A small belt conveyor runs over two drums, one driven and one idle, and one design should serve for both. We need 100 a year.

Each drum sits on a 9.96 mm shaft with a flat in its middle, 0.5 mm deep and 8 mm long. Drum and shaft must come apart again for service. The bearing supports' inner faces are 75 mm apart, centred on the flat, and nothing may rub on them. The belt is polyurethane, 72 mm wide and 1.2 mm thick. It slides over a flat bed whose top is 37.5 mm above the shaft's axis, and it should leave the drum level with that bed. The belt has no guide rib, so the drum must keep it centred.

Speed is 25 rpm. The peak torque is 2.5 N m, when the belt jams. Keep the weight down: the whole station is carried by hand.

The bed's height fixes the diameter at 75 mm. The length is 73 mm: wider than the belt, with 1 mm free at each support. A crown keeps the belt centred. The middle 25 mm is full diameter, and from there the drum tapers to 74.7 mm at both ends.

Solid, it would weigh about 0.86 kg. Hollowing both ends to 65 mm leaves a 5 mm rim and a 25 mm web, and brings it to about 0.43 kg in 6061-T6.

The web holds the 10 mm bore, which slides on the shaft with 0.04 mm of play, and an M5 set screw that bears on the shaft's flat. At a 5 mm radius, 2.5 N m is 500 N. The thread is 12 mm long next to the bore; outside it a 5.5 mm hole lets screw and key in from the rim, under the belt.

It is turned from bar. Crown and bore are cut in one chucking so that they run true to each other, and the second chucking hollows the far end.

The part in CadQuery (millimetres):

```python
"""Drum. Crowned drum, hollow at both ends, with a set screw in its web."""

import math
import cadquery as cq

CLEAR = {3: 3.4, 4: 4.5, 5: 5.5}
DRILL_POINT = 118
LEAD_IN = 0.4
DRUM_D, DRUM_L = 75, 73
DRUM_CROWN, DRUM_HOLLOW_D, DRUM_WEB, DRUM_BORE, DRUM_THREAD = 0.3, 65, 25, 10, 12
DRUM_SCREW = 5

DRUM_KEY_WAY = (DRUM_D - DRUM_BORE) / 2 - DRUM_THREAD

r, rim, end, hollow, web, bore = DRUM_D / 2, (DRUM_D - DRUM_CROWN) / 2, DRUM_L / 2, DRUM_HOLLOW_D / 2, DRUM_WEB / 2, DRUM_BORE / 2
half = [(r, web), (rim, end - LEAD_IN), (rim - LEAD_IN, end), (hollow + LEAD_IN, end), (hollow, end - LEAD_IN), (hollow, web), (bore + LEAD_IN, web), (bore, web - LEAD_IN)]
drum = (
    cq.Workplane("XZ")
    .polyline(half + [(x, -z) for x, z in reversed(half)])
    .close()
    .revolve(360, (0, 0, 0), (0, 1, 0))
)

# The key's way in from the rim, its drill point, and the thread on into the bore
way_r, tap_r = CLEAR[DRUM_SCREW] / 2, DRUM_SCREW / 2
seat = r - DRUM_KEY_WAY
point = (way_r - tap_r) / math.tan(math.radians(DRILL_POINT / 2))
screw_hole = (
    cq.Workplane("XY")
    .polyline([(r + 1, 0), (r + 1, way_r), (seat, way_r), (seat - point, tap_r), (0, tap_r), (0, 0)])
    .close()
    .revolve(360, (0, 0, 0), (1, 0, 0))
)

result = drum.cut(screw_hole)
```
